A crawler's drive module hangs on a flexible tab that lies in an open recess of the module's frame, and a cover must keep it there. Take x from the middle of the flexible joint toward the module, and z from the frame's top, with which the tab is flush. The frame's top runs from x = 2 to 20 mm and to y = ±27 mm. The tab is 10 mm wide, with a head 20 mm wide from x = 14 to 20 mm. Threaded M3 inserts stand at x = 14 mm, y = ±14 mm. A motor 39.6 mm across lies crosswise above, centred at x = 40 mm, z = 7 mm. When the robot is lifted by its spine, the 0.75 kg module pries the head upward with about 30 N. The motor's two leads lie on the cover at y = -24 mm, where a turn of cord round cover and frame ties them down. The cover comes off whenever a module is changed. Ten a year.

The cover only has to hold the tab down, since the recess takes pull and push. A flat plate does that, printed flat in ABS so that bending runs along the layers.

It is 3 mm thick, 50 mm wide and 17.5 mm long, and covers the tab's neck and nearly all of its head. It ends at x = 19.5 mm. The motor's case comes nearest at z = 7 mm, where it begins at x = 40 - 19.8 = 20.2 mm, so once the leads' cord is cut the plate lifts out past it with 0.7 mm to spare.

The screws are 28 mm apart. With 30 N in the middle the moment is 30 x 28/4 = 210 N mm, and on a section of 17.5 x 3²/6 = 26 mm³ that makes 8 MPa, low for ABS. Two plain 3.4 mm holes take the screws. The rear corners are cut off at 4 mm and all corners are rounded.

CAD program (build123d, mm):

```python
"""Tab clamp."""

from build123d import *

TAB_L = 20
M3_CLEAR = 3.4
STEER_FACE = 27
BASE_BACK = 2
CLAMP_X, CLAMP_Y, CLAMP_T = 14, 14, 3


def polygon(points, mode=Mode.ADD):
    """A sketch from corners in either order."""
    area = sum(a[0] * b[1] - a[1] * b[0] for a, b in zip(points, [*points[1:], points[0]]))
    return Polygon(*(points if area > 0 else points[::-1]), align=None, mode=mode)


CUT = Mode.SUBTRACT

with BuildPart() as clamp:
    with BuildSketch() as plan:
        wide = STEER_FACE - 2
        polygon([(BASE_BACK, -wide + 4), (BASE_BACK + 4, -wide), (TAB_L - 0.5, -wide), (TAB_L - 0.5, wide), (BASE_BACK + 4, wide), (BASE_BACK, wide - 4)])
        fillet(plan.vertices(), 2)
        with Locations((CLAMP_X, CLAMP_Y), (CLAMP_X, -CLAMP_Y)):
            Circle(M3_CLEAR / 2, mode=CUT)
    extrude(amount=CLAMP_T)

result = clamp.part
```
